At a robot vacuum's front corner, two bristle tufts sweep dirt inward at 160 rpm, and something must hold them and take up to 0.1 N m from the gearbox above. Heights count from the floor: the robot's underside is at 17 mm with a 13 mm hole, a felt ring with a 10.8 mm bore lies from 19.5 to 22.5 mm, and the gear's hexagon socket, 6.15 mm across flats at its mouth and tapering by 0.5° a side, opens downward at 28.8 mm with a magnet's face at 42.2 mm. The tufts have knurled ferrules 3 mm thick that need 10 mm of grip, and their bristles must slope down to lie on the floor at a reach of 75 mm. Owners pull the brush off by hand to remove hair.

I choose acetal, which is tough and slippery, so hair slides off and the felt hardly wears it. It is injection moulded, and the two tuft holes are drilled afterwards in the tufting jig, because they slope against the mould's opening.

An 11 mm stem, drafted to about 10.7 mm at the felt, rises to a shoulder at 28.8 mm. Above it a hexagon 5.96 mm across flats fills the socket with the same 0.5° taper. It ends at 40.4 mm, so that the 1.8 mm head of a steel screw in its tip just meets the magnet. That holds the brush without a clip. The stem is cored 7 mm wide from below to keep its walls even.

A bar 30 mm long and 4.6 mm wide grips the ferrules. Their holes droop 11° from a height of 10 mm, which brings the bristles to the floor. Only about 0.8 mm of wall is left beside each hole, thinning to nothing at its mouth, where the bar's corners are rounded to 1.5 mm, and 0.5 mm below its outer end, so pressing in the ferrules needs a trial.

The model, in CadQuery:

```python
"""Side brush hub."""

import math
import cadquery as cq

DRAFT = 0.6
SIDES = (-1, 1)
PILOT = 1.8  # cored hole for an ST 2.2 tapping screw
HEAD_H = 1.83
CASE_H = 14
CASE_WALL = 2
END_PLAY = 0.2
BUSH_L = 3
HEX = 6
MAGNET_H = 3
BRUSH_CASE_Z = 30

HUB_LOW, HUB_HIGH = CASE_WALL - BUSH_L - END_PLAY, CASE_H - CASE_WALL + BUSH_L + END_PLAY
MAGNET_Z = HUB_HIGH - MAGNET_H
STEM_TOP = MAGNET_Z - HEAD_H


def stem(body, foot, case_z):
    """A hollow stem whose hexagon plugs into an output gear; a steel screw in its tip hangs on the magnet there."""
    shoulder = case_z + HUB_LOW
    top = case_z + STEM_TOP
    shaft = cq.Workplane("XY", origin=(0, 0, foot)).circle(11 / 2).extrude(shoulder - foot, taper=DRAFT)
    plug = (
        cq.Workplane("XY", origin=(0, 0, shoulder))
        .polygon(6, 2 * (HEX - 0.04) / math.sqrt(3))
        .extrude(top - shoulder, taper=0.5)
    )
    hollow = cq.Workplane("XY", origin=(0, 0, foot)).circle(7 / 2).extrude(shoulder - 2 - foot, taper=DRAFT)
    pilot = (
        cq.Workplane("XY", origin=(0, 0, top))
        .workplane(invert=True)
        .circle(PILOT / 2)
        .extrude(top - (shoulder - 1), taper=0.5)
    )
    return body.union(shaft).union(plug).cut(hollow).cut(pilot)


TUFT_Z, TUFT_D, TUFT_DROOP, TUFT_ROOT, TUFT_GRIP, TUFT_TURN = 10, 3, 11, 5, 10, -25


def tuft(side):
    droop = math.radians(TUFT_DROOP)
    plane = cq.Plane(
        origin=(TUFT_ROOT, 0, TUFT_Z),
        xDir=(0, 1, 0),
        normal=(math.cos(droop), 0, -math.sin(droop)),
    )
    return (
        cq.Workplane(plane)
        .circle(TUFT_D / 2)
        .extrude(TUFT_GRIP + 2)
        .rotate((0, 0, 0), (0, 0, 1), TUFT_TURN + 90 - 90 * side)
    )


def brush_blank():
    bar = (
        cq.Workplane("XY", origin=(0, 0, 6))
        .placeSketch(cq.Sketch().rect(2 * (TUFT_ROOT + TUFT_GRIP), 4.6).vertices().fillet(1.5))
        .extrude(12.5 - 6, taper=DRAFT)
        .rotate((0, 0, 0), (0, 0, 1), TUFT_TURN)
    )
    body = cq.Workplane("XY", origin=(0, 0, 6)).circle(17 / 2).extrude(8 - 6).union(bar)
    return stem(body, 6, BRUSH_CASE_Z)


def make_brush_hub():
    hub = brush_blank()
    for side in SIDES:
        hub = hub.cut(tuft(side))
    return hub


result = make_brush_hub()
```
